A sprung cross bar under a robot's base plate needs an upper seat for each spring, which also stops the bar's upward travel.

- Datum: underside of the 4 mm plate, which has a 10 mm hole on the spring's axis.
- Spring: 20 mm outside, 1.8 mm wire, 44 long when free, about 70 N as fitted. Its upper end lies 3 below the datum, its lower end on the bar 27 below.
- The bar must meet a polyurethane washer, 15 x 8.4 x 2, after rising 2.2. This part backs the washer.
- A post comes up through bar and spring: 7.9 mm stem, shoulder to stop 12 below the datum, then an M6 stud 26 long that draws spring and cap together and takes a nut above the plate.
- Stop load: up to 450 N.
- 2,000 a year.

All features share one axis, so I turn the cap from free-cutting steel, which also gives a sound M6 thread.

A 22 mm flange, 3 mm thick, seats the spring. Below it a 15.5 mm sleeve guides the coils, whose inside is 16.4 mm. The sleeve is 19.8 mm long: the spring's 24 mm less the 2.2 mm of travel and the 2 mm washer. At 450 N its end ring of about 120 mm² sees under 4 MPa.

The bore is 8.2 mm for the stem and ends 9 mm below the spring seat's level, inside the cap, where the post's shoulder stops. From there M6 runs 15 mm to the top, so the stud already holds well before the spring is pressed.

A 9.9 mm pilot centres the cap in the plate. It is 3 mm high, less than the plate's 4, so the nut clamps the plate against the flange.

CAD program (build123d, mm):

```python
"""Spring cap. Seats and guides the spring; the sleeve's end backs the upper buffer, and the pilot stands in the base plate.

Z = 0 is the spring's seat, 3 below the plate's underside; +Z points down, toward the bar.
"""

from build123d import *

LIMIT_STEM = 8
STUD_D = 6
BUMP_GAP = 2.2
BUFFER_T = 2
SPRING_L = 24
CAP_D = 22
CAP_T = 3
CAP_SLEEVE = 15.5
CAP_PILOT, CAP_PILOT_L, CAP_FLOOR = 10, 3, 9  # its pilot in the base plate; the post's shoulder seats this far below the spring's seat


def turned(*profile):
    """A body of revolution about Z through (radius, z) corners."""
    with BuildPart() as body:
        with BuildSketch(Plane.XZ):
            with BuildLine():
                Polyline(*profile, close=True)
            make_face()
        revolve(axis=Axis.Z)
    return body.part


CAP_L, CAP_TOP = SPRING_L - BUMP_GAP - BUFFER_T, -CAP_T - CAP_PILOT_L

bore, sleeve, pilot = LIMIT_STEM / 2 + 0.1, CAP_SLEEVE / 2, CAP_PILOT / 2 - 0.05

result = turned((STUD_D / 2, CAP_TOP), (pilot - 0.5, CAP_TOP), (pilot, CAP_TOP + 0.5), (pilot, -CAP_T), (CAP_D / 2 - 0.5, -CAP_T), (CAP_D / 2, 0.5 - CAP_T), (CAP_D / 2, 0),
              (sleeve, 0), (sleeve, CAP_L - 0.3), (sleeve - 0.3, CAP_L), (bore, CAP_L), (bore, CAP_FLOOR), (STUD_D / 2, CAP_FLOOR))
```
